A hand rail's left leg, a 28 mm tube, comes down so close to the edge of a 4 mm control panel that part of it would hang over; this part gives it a full seat and leads its load into the post below. Taking the panel's front left M6 screw as datum, the second M6 screw is 148 mm behind it, the leg's axis is 32 mm behind and 16 mm to the left, the panel's edge is 24 mm to the left, and a throttle lever starts 25 mm to the right. A 300 N pull on the rail acts 148 mm above the seat, outdoors, and 400 parts are needed a year.

The leg's tube reaches 30 mm left of the screws, 6 mm past the panel's edge. The foot is therefore a 4 mm S235 plate that reaches 32 mm left there, so the whole tube end stands on it and can be welded round.

It runs back under both panel screws through 6.6 mm holes. The screws then clamp foot, panel and post together, and the rail's load doesn't rest on the panel's edge alone. A fore-and-aft pull gives 300 × 0.148 = 44 N m, or about 300 N in a screw over their 148 mm spacing. On the right the plate ends 14 mm from the screws, clear of the throttle.

Behind the leg the left edge is bent up, with a relief notch at the start of the bend. An 8 mm hole lies on the leg's axis. The foot is laser cut, bent, and powder coated after welding.

The model, in OpenSCAD:

```openscad
// Rail foot. x runs to the rear, y to the right and z up from the panel's top; the datum screw stands at (32, -276).

$fn = 96;
eps = 0.01;

POST_Y = 300;
PANEL_SCREWS = [for (y = [-276, 276], x = [32, 180]) [x, y]];
HAND_RAIL = [64, -292];

x = HAND_RAIL[0];
y = HAND_RAIL[1];
edge = -POST_Y - 4;
t = 4;
r = 2 * t;  // outside of the bend
root = edge + 1.5 * t;  // where the bend leaves the plate
outer = root - r;
inner = root - t;

front = 16;
rear = 232;
side = -262;
height = 28;
corner = 8;

function arc(radius, from, to, step) =
    [for (a = [from:step:to]) [root + radius * cos(a), r + radius * sin(a)]];

module plate_outline() {
    // Tab around the hand rail's screw
    hull() {
        translate([front + corner, y - 16 + corner]) circle(corner);
        translate([front + corner, side - corner]) circle(corner);
        translate([x, y - 16]) square([18, side - (y - 16)]);
    }
    // Strip along the flange
    hull() {
        translate([x, root]) square([18, side - root]);
        translate([rear - corner, side - corner]) circle(corner);
        translate([rear - corner, root]) square(corner);
    }
}

module plate() {
    difference() {
        linear_extrude(t) plate_outline();
        for (i = [0, 1])
            translate([PANEL_SCREWS[i][0], PANEL_SCREWS[i][1], -eps])
                cylinder(d = 6.6, h = t + 2 * eps);
        translate([x, y, -eps])
            cylinder(d = 8, h = t + 2 * eps);
    }
}

// The flange with its bend, drawn from the side
module flange_profile() {
    step = 360 / $fn;
    polygon(concat(
        [[root + eps, 0]],
        arc(r, 270, 180, -step),
        [[outer, height], [inner, height]],
        arc(t, 180, 270, step),
        [[root + eps, t]]
    ));
}

// The flange's outline with its rounded top corners
module flange_outline() {
    hull() {
        translate([x + 30, -1]) square([rear - (x + 30), t]);
        for (cx = [x + 30 + t, rear - t])
            translate([cx, height - t]) circle(t);
    }
}

module flange() {
    intersection() {
        translate([x + 30 - 1, 0, 0])
            rotate([90, 0, 90])
                linear_extrude(rear - (x + 30) + 2) flange_profile();
        translate([0, root + 1, 0])
            rotate([90, 0, 0])
                linear_extrude(r + 2) flange_outline();
    }
}

union() {
    plate();
    flange();
}
```
